This piece joins a steering rod's ball to an upright steel foot on the wheel carrier; each of a vehicle's four wheels has one, 160 a year. From the point where the wheel's axis meets the steering axis, with x toward the vehicle's end, y outward and z up, the ball's centre is at (−130, −25, 25) mm and rests on a stack that reaches 15 mm down from it, held by an M14 screw from above; the foot's face lies at y = 27, from x = −98 to −66 and 58 mm up and down, and a 76 mm wide rubber boot turns about the wheel's axis. The rod pulls or pushes with up to 5 kN, in spray. With the wheel straight ahead it lies about 5° off y. The front wheels, which have no boot, steer some 30° each way, and these axes turn with the carrier: at one lock the rod lies 33° off y, with its outer end toward −x. Suspension travel tilts it up or down by as much as 10.5°.

The ball sits 48 mm to one side of the foot's middle, so the piece is a short cranked arm. I cut it from flat plate and weld its edge to the foot.

The plate is 20 mm S355, with its top at z = 10 under the ball's stack. That thickness gives the M14 thread 20 mm of engagement, so no nut is needed below.

The weakest section is the 28 × 20 mm root, and it is loaded most at lock with full suspension travel, when the 5 kN splits into 4.1 kN along y, 2.7 kN along x and 0.9 kN along z. In the plate's plane, 4.1 kN × 48 mm and 2.7 kN × 52 mm make 337 N m on 2,613 mm³, which gives 129 MPa. The ball stands 25 mm above the plate's middle and 52 mm from the root, so 4.1 kN × 25 mm and 0.9 kN × 52 mm add 149 N m on 1,867 mm³, or 80 MPa. With 7 MPa of direct pull the sum is about 216 MPa, under two thirds of yield.

That sum needs the whole section, and the foot leaves only 2 mm beside the root for a fillet. So the edge, which is drawn square, must be bevelled about 9 mm deep from both faces and welded right through.

Between root and thread the arm widens to nearly 40 mm. Its edge stays at x = −68, 30 mm clear of the boot.

The model, in CadQuery:

```python
"""Steering lug. The origin is under the tie rod's ball."""

import cadquery as cq

KNUCKLE_IN = 654
EAR_U = 82
STEER_U, STEER_Y, STEER_LUG_T, STEER_FOOT_T = -130, 590, 20, 12

u, y = -EAR_U - STEER_U, KNUCKLE_IN - STEER_FOOT_T - STEER_Y

result = (
    cq.Workplane("XY")
    .polyline([(u + 14, y), (u - 14, y), (-22, 8), (-16, -22), (18, -20), (u + 14, y - 18)])
    .close()
    .extrude(STEER_LUG_T)
    .edges("|Z")
    .edges(cq.selectors.BoxSelector((-23, -23, 0), (19, 9, STEER_LUG_T)))
    .fillet(18)
    .edges("|Z")
    .edges(cq.selectors.NearestToPointSelector((u + 14, y - 18, STEER_LUG_T / 2)))
    .fillet(10)
    .faces(">Z")
    .workplane(origin=(0, 0, 0))
    .hole(14)
)
```
